A hand-swung post needs cushioned stops 120 degrees apart. Design the piece on the post that carries the two shock absorbers.

From the post's axis: the post is ground to 88.3 mm. A fixed column, 76.2 mm wide, has its near face 53.9 away. On each of its sides is a steel plate whose face is 42.9 from the plane through both axes; the plates are 32 wide, centred 111 from the post's axis, and long enough for the post's 100 mm lift. One absorber lands square on one plate at each end of the swing. The absorbers have M20 x 1.5 bodies, 75 long, a 12 mm stroke and buttons 16 across and 8 thick.

There is 83 mm of height for the part. The stops must be adjustable round the post at assembly. A person pushing on the head brings 172 N m against a stop; a normal landing is 6 J. Five a year.

The stop must be set round the post and then hold 172 N m, so it is a slit clamp, milled from 31.75 mm 6061-T6 plate. The bore is 88.4 mm. One M8 screw, 66 mm from the axis, closes a 7 mm slit; drawn to 10 kN it holds an estimated 280 N m.

The hub's radius is 52 mm, because the column's face is only 53.9 away. That leaves a wall of 7.8 mm.

Two mirrored ears reach out to the line of the plates, 111 mm from the axis. Each ends in a 20 mm thick pad, tapped through with M20 x 1.5, so an absorber screws in, is set to the exact angle and is locked with a nut.

Pushing on the head puts 172 / 0.111 = 1.55 kN on an absorber. At the ear's narrowest point, about 17 mm wide, this bends it with some 55 N/mm², well within the alloy. Inner corners have the cutter's 6 mm radius.

The part in build123d (millimetres):

```python
"""Stop arm."""

import math
from typing import NamedTuple
from build123d import *

RIGHT = (1, 0, 0)
LEFT = (-1, 0, 0)
BOTH = (-1, 1)
THREADS = {"M3": (3, 0.5, 2.5), "M4": (4, 0.7, 3.3), "M5": (5, 0.8, 4.2), "M6": (6, 1, 5), "M8": (8, 1.25, 6.8),
           "M10": (10, 1.5, 8.5), "M12": (12, 1.75, 10.2), "M20x1.5": (20, 1.5, 18.5), "G1/8": (9.73, 0.907, 8.8)}
CLEAR = {"M3": 3.4, "M4": 4.5, "M5": 5.5, "M6": 6.6, "M8": 9, "M10": 11}
EDGE = 0.5                                         # lead-in chamfers


class Bore(NamedTuple):
    """A drilled hole: its mouth, its direction, and how it is finished."""
    at: tuple
    along: tuple
    d: float
    depth: float
    through: bool = True
    thread: str = ""
    thread_depth: float = 0
    seat: tuple = ()                               # counterbore: diameter, depth
    sink: float = 0
    ream: bool = False
    flat: bool = False
    pointed: bool = False                          # a gallery that ends in the drill's point


def tapped(at, along, thread, depth, through=False):
    _, pitch, core = THREADS[thread]
    return Bore(at, along, core, depth if through else depth + math.ceil(3 * pitch), through, thread, depth)


def polar(radius, angle, z=0):
    return (radius * math.cos(math.radians(angle)), radius * math.sin(math.radians(angle)), z)


def ring_of(count, diameter, first=0, z=0):
    return [polar(diameter / 2, first + 360 * k / count, z) for k in range(count)]


M = 38.1
HALF = M / 2
SLAB = 31.75
SWING = 120
COLUMN_Y = 536
POST_Y = 628
JOURNAL_D = 88.3
CLAMP_BORE, CLAMP_SLIT, CLAMP_LUG_W, CLAMP_LUG_L, CLAMP_SCREW_Y, CORNER_R = JOURNAL_D + 0.1, 7, 52, 76, 66, 3


def clamp_holes(thickness):
    lug = (CLAMP_LUG_W - CLAMP_SLIT) / 2
    return [Bore((CLAMP_LUG_W / 2, -CLAMP_SCREW_Y, thickness / 2), LEFT, CLEAR["M8"], lug),
            tapped((-CLAMP_LUG_W / 2, -CLAMP_SCREW_Y, thickness / 2), RIGHT, "M8", lug, True)]


STOP_HUB_R = 52
EAR_IN = 70
EAR_OUT = 90
SHOCK_Y = COLUMN_Y - HALF - POST_Y
STOP_EAR = [(30, -30), (EAR_IN, -62), (EAR_IN, SHOCK_Y - 18), (EAR_OUT, SHOCK_Y - 18), (EAR_OUT, -58), (45, -10)]  # as it stands at the column
STOP_ARM_TURN = 180 - SWING / 2


def on_ear(side, x, y, z=0):
    """A point or direction of an ear in the stop arm's axes."""
    p = Vector(x, y).rotate(Axis.Z, -STOP_ARM_TURN)
    return side * p.X, p.Y, z


EAR_HOLES = [tapped(on_ear(s, EAR_OUT, SHOCK_Y, SLAB / 2), on_ear(s, *LEFT), "M20x1.5", EAR_OUT - EAR_IN, True) for s in (1, -1)]
POCKET_R = 6


def facing(at, z_dir, x_dir=None):
    return Plane(origin=at, x_dir=x_dir, z_dir=z_dir).location


def cut_holes(holes):
    for h in holes:
        with Locations(facing(h.at, -Vector(h.along))):
            if h.seat:
                CounterBoreHole(h.d / 2, h.seat[0] / 2, h.seat[1], h.depth)
            elif h.sink:
                CounterSinkHole(h.d / 2, h.sink / 2, h.depth, 90)
            else:
                Hole(h.d / 2, h.depth)
            if h.thread:
                Hole(THREADS[h.thread][0] / 2, h.thread_depth)
            if h.pointed:
                with Locations((0, 0, -h.depth)):
                    Cone(0, h.d / 2, 0.3 * h.d, align=(Align.CENTER, Align.CENTER, Align.MAX), mode=Mode.SUBTRACT)


def rims(part, d):
    return part.edges().filter_by(GeomType.CIRCLE).filter_by(lambda e: abs(e.radius - d / 2) < 0.01)


def round_corners(outline):
    """Gives the hollow corners of a sketch the cutter's radius, and breaks the others."""
    face = outline.face()
    hollow = [v.center() for v in face.vertices() if sum(face.is_inside(v.center() + Vector(p)) for p in ring_of(24, 1, 5)) > 12]
    proud = [v.center() for v in face.vertices() if v.center() not in hollow]
    for corners, radius in ((hollow, POCKET_R), (proud, CORNER_R)):
        fillet([v for v in outline.vertices() if v.center() in corners], radius)


def stop_arm_outline():
    with BuildSketch() as outline:
        with Locations(Rot(0, 0, -90)):
            Circle(STOP_HUB_R)
        Rectangle(CLAMP_LUG_W, CLAMP_LUG_L, align=(Align.CENTER, Align.MAX))
        for side in BOTH:
            Polygon(*[on_ear(side, *corner) for corner in STOP_EAR[::side]], align=None)
        round_corners(outline)
    return outline.sketch


outline = stop_arm_outline()
thickness = SLAB
holes = EAR_HOLES

with BuildPart() as clamp:
    extrude(outline, thickness)
    Hole(CLAMP_BORE / 2)
    chamfer(rims(clamp, CLAMP_BORE), EDGE)
    Box(CLAMP_SLIT, CLAMP_LUG_L, thickness, align=(Align.CENTER, Align.MAX, Align.MIN), mode=Mode.SUBTRACT)
    cut_holes(clamp_holes(thickness) + holes)

result = clamp.part
```
